This part covers one end of a motor's stator stack so that coils can be wound over its twelve teeth without touching iron; 40,000 are needed a year. From the axis and the stack's end face, the teeth are 7 mm wide, the first at 30 degrees, the slots run from radius 27.4 to 42.1 with 3 mm mouths for a winding needle, slot liners stand 2.5 mm out, and four radial slots, 2.6 x 2.1 mm, lie at radius 44 at 30, 150, 210 and 330 degrees. Each coil has up to four layers of 1.15 mm wire, 1.4 mm apart where they cross the tooth, a flat circuit ring 87 mm across must stand clear above them, a 50.6 mm rotor passes through, the housing's bore is 91 mm or more, but near 90 degrees a key and a pin reach in from it to radius 44.5, and the parts see 220 V and about 110 °C.

Twelve saddles, two cheeks and four pegs in one ring mean injection moulding. Flame-retardant, glass-filled PBT stays stiff under winding tension when hot.

A 2.5 mm base surrounds each slot and backs the liner's cuff. On every tooth a half-round saddle rises to 6.25 mm, so the wire bends round a curve instead of an edge. It is cored from below to walls of 1.3 to 2 mm, against sink marks.

Under the circuit ring the top layer reaches 6.25 + 1.15 + 3 x 1.4 = 11.6 mm. The outer cheek is therefore 11.8 mm high and carries the circuit ring clear of the wire. The inner cheek is 8.5 mm high, with a gate at each slot for the needle.

The pegs fit the radial slots closely across and loosely along. They centre and clock the ring however much it has shrunk. Its 52.4 mm bore clears the rotor.

The part in CadQuery (millimetres):

```python
"""Tooth insulator. Covers one end of the stack: on each tooth a saddle between two cheeks, and round each slot a wall for the liner's cuff."""

from math import cos, radians, sin, tan
import cadquery as cq

DRAFT = 1
CORE_DRAFT = 2
SLOTS = 12
SLOT_STEP = 360 / SLOTS
TOOTH_W, TOOTH_ROOT, SLOT_MOUTH, SLOT_IN, SLOT_OUT, SLOT_R = 7, 41.5, 3, 27.4, 42.1, 0.75
LINER_T, CUFF = 0.25, 2.5  # the liner stands out of both ends of the stack and laps the insulators: 2.75 of creepage to the iron
PEG_D, PEG_L, PEG_R, PEG_ANGLES = 2, 3, 44, (30, 150, 210, 330)  # at the rim behind a tooth, where its flux has parted
INSULATOR_D, INSULATOR_BORE = 88.4, 52.4
INNER_CHEEK, OUTER_CHEEK = (54.7, 8.5), (85, 11.8)  # diameter on the coils' side, height
FIRST_TOOTH = 30


def polar(radius, angle, across=0):
    """The point at that radius and angle, shifted sideways by across."""
    c, s = cos(radians(angle)), sin(radians(angle))
    return (radius * c - across * s, radius * s + across * c)


TEETH = [FIRST_TOOTH + k * SLOT_STEP for k in range(SLOTS)]
PEGS = [polar(PEG_R, a) for a in PEG_ANGLES]


def half_section(*points):
    """An outline of (radius, z) points, to be revolved about z."""
    return cq.Workplane("XZ").polyline(points).close()


def slot_corners(inset=0):
    """One side of a stator slot that lies along x: its corners at the tooth's shoe, at the tooth's root and at the yoke."""
    half, flank, root = radians(SLOT_STEP / 2), TOOTH_W / 2 + inset, TOOTH_ROOT - inset
    shoe, yoke = SLOT_IN + inset, SLOT_OUT - inset
    return [(shoe, shoe * tan(half) - flank / cos(half)), polar(root, SLOT_STEP / 2, -flank), (yoke, (root - yoke * cos(half)) / sin(half))]


def slot_outline(inset=0):
    side = slot_corners(inset)
    points = [(x, -y) for x, y in side] + side[::-1]
    return cq.Sketch().polygon(points + points[:1]).vertices().fillet(SLOT_R - inset)


def slotted_ring(bore, outside, height):
    """A ring with the stator's twelve open slots."""
    ring = cq.Workplane("XY").circle(outside / 2).circle(bore / 2).extrude(height)
    slot = (
        cq.Workplane("XY")
        .placeSketch(slot_outline())
        .extrude(height)
        .union(cq.Workplane("XY").box(SLOT_IN + 1, SLOT_MOUTH, height, centered=(False, True, False)))
    )
    for a in TEETH:
        ring = ring.cut(slot.rotate((0, 0, 0), (0, 0, 1), a + SLOT_STEP / 2))
    return ring


crown, wall, bore, rim = CUFF + TOOTH_W / 2 + LINER_T, 1.8, INSULATOR_BORE / 2, INSULATOR_D / 2
insulator = slotted_ring(INSULATOR_BORE, INSULATOR_D, CUFF)
for r0, r1, height in ((bore, INNER_CHEEK[0] / 2, INNER_CHEEK[1]), (OUTER_CHEEK[0] / 2, rim, OUTER_CHEEK[1])):
    lean = (height - CUFF) * tan(radians(DRAFT))
    cheek = half_section((r0, CUFF), (r1, CUFF), (r1 - lean, height), (r0 + lean, height))
    insulator = insulator.union(cheek.revolve(360, (0, 0, 0), (0, 1, 0)))

# Gates in the inner cheek, for the needle
gates = (
    cq.Workplane("XY", origin=(0, 0, CUFF))
    .polarArray(SLOT_IN, FIRST_TOOTH + SLOT_STEP / 2, 360, SLOTS)
    .rect(2 * wall, SLOT_MOUTH)
    .extrude(INNER_CHEEK[1], taper=-DRAFT)
)
insulator = insulator.cut(gates)

# Saddles, cored out from the sole
half_width = (TOOTH_W - 0.1) / 2
saddle = (
    cq.Workplane("YZ", origin=(bore + 0.5, 0, 0))
    .moveTo(-half_width, 0)
    .lineTo(half_width, 0)
    .lineTo(half_width, crown - half_width)
    .threePointArc((0, crown), (-half_width, crown - half_width))
    .close()
    .extrude(OUTER_CHEEK[0] / 2 - bore)
)
for a in TEETH:
    insulator = insulator.union(saddle.rotate((0, 0, 0), (0, 0, 1), a))
cores = (
    cq.Workplane("XY")
    .polarArray((SLOT_IN + SLOT_OUT) / 2, FIRST_TOOTH, 360, SLOTS)
    .slot2D(SLOT_OUT - SLOT_IN - 1, TOOTH_W - 2 * wall)
    .extrude(crown - wall - 0.2, taper=CORE_DRAFT)
)
insulator = insulator.cut(cores)

peg = half_section(
    (0, -PEG_L),
    (PEG_D / 2 - 0.1, -PEG_L),
    (PEG_D / 2 - 0.03, 0),
    (PEG_D / 2 + 0.1, 0),
    (PEG_D / 2, wall),
    (0, wall),
).revolve(360, (0, 0, 0), (0, 1, 0))
for x, y in PEGS:
    insulator = insulator.union(peg.translate((x, y, 0)))

result = insulator
```
